Two of these carry the door of a vacuum chamber, one above the other, 356 mm apart. That makes 80 a year.

Take the hinge pin's axis as datum. The pin is a 10 × 60 mm stainless dowel, upright, and must stay fixed. On it swings the door's leaf with its bush, together 40 mm high. The chamber's 304 door flange is 20 mm thick; its edge face lies 17.5 mm to one side of the axis, from 15 to 35 mm behind it. Its front is a sealing face and gets machined after your part is on. A sheet wall stands 36.5 mm behind the axis.

At 110° open, a flat heel on the leaf, 14 mm from the axis, has to meet a stop. The door weighs 170 N, and one block may carry all of it. Someone leaning on the open door pulls each pin forward with 2.7 kN.

Because it joins a 304 flange for good, I make it of 304 and weld it on. The shape is a fork: a 20 mm web behind, and an ear above and below the leaf.

It is milled in outline, 60 mm high to suit the dowel. The ears are bored in one line at 9.98 mm before the gap is cut, so the pin presses in straight. The gap is 40.3 mm, which leaves leaf and bush 0.3 mm.

The web's front face stands 14 mm behind the axis, just where the heel arrives, so the web is also the door's stop. The weld face runs from 16 to 34 mm behind the axis: 1 mm short of the sealing face, and 2.5 mm clear of the wall.

With the whole door on the lower ear, bending at the web is 170 × 14/(39 × 10²/6) = 4 MPa. Leaning gives 1350/(17 × 10) = 8 MPa across each bored ear.

CAD program (OpenSCAD, mm):

```openscad
// Hinge block.

$fn = 96;

PRESS = 0.02;
FLANGE_T = 20;
DOOR_T = 30;
HINGE_OUT = 17.5;
HINGE_PIN = 10;
LEAF_H = 40;
HINGE_HEEL = 14;
eps = 0.01;


module block(x0, x1, y0, y1, z0, z1) {
    translate([x0, y0, z0])
        cube([x1 - x0, y1 - y0, z1 - z0]);
}


module bore(d, z0, z1) {
    translate([0, 0, z0])
        cylinder(d = d, h = z1 - z0);
}


// The two corners around the pin are rounded, the other four stay sharp.
module hinge_outline(back, r = 9) {
    sharp = [[-16, HINGE_OUT], [back, HINGE_OUT], [back, -22], [-HINGE_HEEL, -22]];
    hull() {
        polygon(sharp);
        offset(r = r) offset(delta = -r)
            polygon(concat(sharp, [[12, -8], [12, 9]]));
    }
}


// About its pin. The leaf's heel meets the web between the ears when the door is open.
module hinge_block() {
    back = 1 - DOOR_T / 2 - FLANGE_T;
    half = LEAF_H / 2;
    difference() {
        translate([0, 0, -half - 10])
            linear_extrude(height = 2 * (half + 10))
                hinge_outline(back);
        block(-HINGE_HEEL, 12 + eps, -22 - eps, HINGE_OUT + eps, -half, half + 0.3);
        bore(HINGE_PIN - PRESS, -LEAF_H, LEAF_H);
    }
}


hinge_block();
```
